- Job: spreads the load of a robot's welded pedestal onto a concrete floor and anchors it there.
- Above it stands an eight-sided wall, 10 mm thick, welded on. Its outer faces are 1,096 mm apart on the four square sides and 1,164 mm on the four diagonal ones, about the same centre.
- Below: level concrete that takes M24 anchors. The drill and wrench need 50 mm from an anchor's axis to the wall.
- Load in any direction: 50 kNm of tilt, and 54 kNm of twist in a crash.
- Floor patch: 1,450 mm square.
- Coolant drips on it, and people handle and step on its edge.
- 500 a year.

The plate works as a short bracket outside the wall. I use eight anchors, four at 600 mm from the centre on the square sides and four at 632 mm on the diagonals, so each is 50 to 52 mm from its wall.

The tilt pulls the worst anchor with 50 kNm × 0.632 / 1.52 m² = 21 kN. Over 50 mm, and with 100 mm of a 20 mm plate working, that is 158 MPa. S355 bears this with a factor of over two; S235 would leave 1.4.

The outline is an octagon 1,280 mm across, which keeps about 40 mm of plate outside every anchor. A 980 mm hole in the middle saves 118 kg and still leaves 48 mm inside the wall for the weld.

The plate is flat, so laser cutting makes outline, hole and the 26 mm anchor holes in one step. The outer edges are broken by 0.4 mm for hands.

The part in build123d (millimetres):

```python
"""Pedestal foot."""

import math
from typing import NamedTuple
from build123d import *

def circle_of(count, d, start=None):
    """A bolt circle; it straddles the x axis unless a start angle is given."""
    return [polar(d / 2, (180 / count if start is None else start) + 360 * k / count) for k in range(count)]


CENTRE = [(0, 0)]
EDGE_BREAK = 0.4  # of the plates and sheets that are dressed by hand
PEDESTAL_W = 1120
PEDESTAL_FLAT = 560
PEDESTAL_FOOT_T = 20
ANCHORS = circle_of(4, 1200, 0) + circle_of(4, 1264)  # M24, each 50 clear of its wall


def turned(profile, plane=Plane.XY, mode=Mode.ADD):
    """Revolves corners (diameter, z) about the plane's normal; a third number rounds that corner."""
    with BuildSketch(Plane(plane.origin, plane.x_dir, -plane.y_dir)) as outline:
        rounded_polygon([(d / 2, *rest) for d, *rest in profile])
    revolve(outline.sketch, Axis(plane.origin, plane.z_dir), mode=mode)


def rounded_polygon(corners, mode=Mode.ADD):
    """A polygon in the current sketch; a third number is that corner's radius."""
    points = [c[:2] for c in corners]
    if sum(a[0] * b[1] - a[1] * b[0] for a, b in zip(points, points[1:] + points[:1])) < 0:
        points.reverse()
    with BuildSketch() as shape:
        Polygon(*points, align=None)
        for x, y, radius in (c for c in corners if len(c) == 3):
            fillet(shape.vertices().sort_by_distance((x, y, 0))[0], radius)
    add(shape.sketch, mode=mode)


class Seat(NamedTuple):
    """A round milled face or bore with its floor in the plane; clear is the diameter that is open before. A fit is finish-bored, with a lead-in."""
    plane: Plane
    d: float
    height: float
    clear: float = 0
    spots: list = CENTRE
    fit: bool = False


class Flat(NamedTuple):
    """A milled face, pocket or keyway with its floor in the plane and corners of radius r."""
    plane: Plane
    length: float
    width: float
    r: float
    height: float
    spots: list = CENTRE


class Ring(NamedTuple):
    """A milled ring with its floor in the plane: a groove, or the ledge round a spigot, which has a lead-in."""
    plane: Plane
    bore: float
    d: float
    height: float
    spigot: bool = False
    spots: list = CENTRE


LEAD_IN = 0.8


def machined(*cuts):
    tools = []
    for cut in cuts:
        with BuildPart() as tool:
            if isinstance(cut, Flat):
                with BuildSketch():
                    if 2 * cut.r == cut.width:
                        SlotOverall(cut.length, cut.width)
                    else:
                        RectangleRounded(cut.length, cut.width, cut.r)
                extrude(amount=cut.height)
            elif isinstance(cut, Ring):
                mouth = [(cut.bore - 2 * LEAD_IN, cut.height), (cut.bore, cut.height - LEAD_IN)] if cut.spigot else [(cut.bore, cut.height)]
                turned([(cut.bore, 0), (cut.d, 0), (cut.d, cut.height), *mouth])
            elif isinstance(cut, Seat):
                mouth = [(cut.d, cut.height - LEAD_IN), (cut.d + 2 * LEAD_IN, cut.height)] if cut.fit else [(cut.d, cut.height)]
                turned([(0, 0), (cut.d, 0), *mouth, (0, cut.height)])
            else:
                wide, deep, d = (cut.d, cut.depth - 1, cut.d - 0.3) if cut.reamed else (cut.thread, cut.thread_depth, cut.d)
                mouth = [(wide, 0), (wide, -deep), (d, -deep)] if wide else [(d, 0)]
                turned([(0, 0), *mouth, (d, -cut.depth), (0, -cut.depth - d / 2 / math.tan(math.radians(cut.point / 2)))])
        tools += [cut.plane * Pos(*spot) * tool.solid() for spot in cut.spots]
    if tools:
        add(tools, mode=Mode.SUBTRACT)


class Panel(NamedTuple):
    """A flat of sheet with round holes (diameter, spots), windows, and flaps (start, end, angle, panel) that fold up from its edges, or down by a negative angle."""
    outline: list
    holes: list = ()
    windows: list = ()
    flaps: list = ()


def panel_face(panel):
    with BuildSketch() as flat:
        rounded_polygon(panel.outline)
        for d, spots in panel.holes:
            with Locations(*spots):
                Circle(d / 2, mode=Mode.SUBTRACT)
        for window in panel.windows:
            rounded_polygon(window, Mode.SUBTRACT)
    return flat.sketch


def hinge_of(start, end):
    """The middle of a panel's edge, x along it and y outward."""
    return Pos((start[0] + end[0]) / 2, (start[1] + end[1]) / 2) * Rot(0, 0, math.degrees(math.atan2(end[1] - start[1], end[0] - start[0])))


def bend_radius(t):
    return t if t < 3 else 1.5 * t


def folded(panel, t, at=Location()):
    extrude(at * panel_face(panel), t, dir=Plane(at).z_dir)
    for start, end, angle, flap in panel.flaps:
        edge, centre = at * hinge_of(start, end), t + bend_radius(t) if angle > 0 else -bend_radius(t)
        with BuildSketch(Plane(edge * Pos(0, 0, t / 2) * Rot(90, 0, 0))) as cut:
            Rectangle(math.dist(start, end), t)
        revolve(cut.sketch, Axis((edge * Pos(0, 0, centre)).position, Plane(edge).x_dir * angle), abs(angle))
        folded(flap, t, edge * Pos(0, 0, centre) * Rot(angle, 0, 0) * Pos(0, 0, -centre))


def octagon(width, height, cut, r=0):
    quarter = [(width / 2, height / 2 - cut), (width / 2 - cut, height / 2)]
    corners = [(x * u, y * v) for u, v in ((1, 1), (-1, 1), (-1, -1), (1, -1)) for x, y in quarter[::u * v]]
    return [(*c, r) for c in corners] if r else corners


PEDESTAL_CUT = (PEDESTAL_W - PEDESTAL_FLAT) / 2
PEDESTAL_FOOT = Panel(octagon(PEDESTAL_W + 160, PEDESTAL_W + 160, PEDESTAL_CUT + 50), [(980, CENTRE), (26, ANCHORS)])


def dressed_plate(panel, t, *cuts):
    """Cut out, both edges of its outline broken, then drilled or milled."""
    with BuildPart() as plate:
        folded(panel, t)
        chamfer([edge for face in plate.faces().filter_by(Plane.XY) for edge in face.outer_wire().edges()], EDGE_BREAK)
        machined(*cuts)
    return plate.part


result = dressed_plate(PEDESTAL_FOOT, PEDESTAL_FOOT_T)
```
